- One of two lugs by which a hoist lifts a 65 kg bench machine, one on each side.
- It sits on the outer face of a flat 5 mm wall with two 6.6 mm holes, one 41 mm above the other.
- Datum: the upper hole.
- The machine's centre of gravity lies about 20 mm ahead of the holes.
- A copper bar stands outside the wall, from 32 mm ahead of the holes onward. It lies 31 to 37 mm off the wall and reaches down to 3 mm above the datum; its cable bolt reaches 50 mm off the wall. It must not be touched.
- A round flange, 60 mm across, stands 12 mm out from the wall. Its centre is 52 mm ahead of the datum and 55 mm below it.
- The sling's shackle has a 16 mm pin. The sling leans out by about 30° to pass a table above.
- 200 a year.

Each lug carries half of 65 kg, 320 N, and the leaning sling makes that about 370 N, of which 185 N pulls straight off the wall.

An angle does this in one piece: 5 mm S235, laser-cut and bent once. One leg lies on the wall with the two screw holes. The other stands out, 16 to 21 mm ahead of them, so the pull runs close to the centre of gravity and 11 mm stay free before the copper bar, and 1 mm before the round flange.

The eye is 20 mm, for the 16 mm pin. It sits level with the upper hole, 75 mm from the wall, with 10 mm of steel round it. At 25 mm the shackle would touch the copper bar: with a 16 mm pin its ears are about 13 mm thick, and only 11 mm are free between lug and bar. At 75 mm the ears, some 34 mm across, pass 8 mm outside the bar's cable bolt.

The outward pull bends the foot, 18.5 mm from the screws, by about 11 MPa. The upward pull, 75 mm off the wall, adds 320 x 75/41 = 585 N at the lower screw, some 75 MPa. Together that is 86 MPa, 37% of the yield strength of S235, so a jerk of the hoist may double the load. Below the eye the outline tapers back toward the wall.

The part in CadQuery (millimetres):

```python
"""One lifting lug; the other is its mirror image.

The wall's outer face is x = 0 and the lug stands out toward -X; +Y is ahead and +Z is up.
The upper hole, the datum, is at y = -52, z = 305.
"""

from math import asin, cos, degrees, radians, sin
import cadquery as cq


def polar(radius, angle, about=(0, 0)):
    return about[0] + radius * cos(radians(angle)), about[1] + radius * sin(radians(angle))


CLEAR = {3: 3.4, 4: 4.5, 5: 5.5, 6: 6.6, 8: 9, 10: 11}
lug_y, lug_t, lug_foot, lug_low, lug_high = -31, 5, 31, 252, 325
lug_eye, lug_r, lug_hole = (75, 305), 20, 20  # so far out, the shackle passes outside the copper bar's cable bolt
lug_screws = [(-52, 305), (-52, 264)]

side = -1

eye, toe = (side * lug_eye[0], lug_eye[1]), (side * lug_eye[0], lug_low)
lean = degrees(asin(lug_r / (lug_eye[1] - lug_low)))
touch = polar(lug_r, -lean if side > 0 else 180 + lean, eye)

# The bent sheet, longer than the lug; its inside bend radius is lug_t
bend = 2 * lug_t
end = side * (lug_eye[0] + 2 * lug_r)
angle = (
    cq.Workplane("XY", origin=(0, 0, lug_low))
    .moveTo(0, lug_y - lug_foot)
    .lineTo(0, lug_y - bend)
    .tangentArcPoint((side * bend, lug_y), relative=False)
    .lineTo(end, lug_y)
    .lineTo(end, lug_y - lug_t)
    .lineTo(side * bend, lug_y - lug_t)
    .tangentArcPoint((side * lug_t, lug_y - bend), relative=False)
    .lineTo(side * lug_t, lug_y - lug_foot)
    .close()
    .extrude(lug_high - lug_low)
)

# The outline seen from behind, with the shackle's eye
outline = (
    cq.Workplane("XZ")
    .moveTo(eye[0], lug_high)
    .lineTo(0, lug_high)
    .lineTo(0, lug_low)
    .lineTo(*toe)
    .lineTo(*touch)
    .threePointArc(polar(lug_r, 90 - 45 * side, eye), (eye[0], lug_high))
    .close()
    .moveTo(*eye)
    .circle(lug_hole / 2)
    .extrude(lug_foot - lug_y)
)

screws = cq.Workplane("YZ").pushPoints(lug_screws).circle(CLEAR[6] / 2).extrude(side * lug_t)

result = angle.intersect(outline).cut(screws)
```
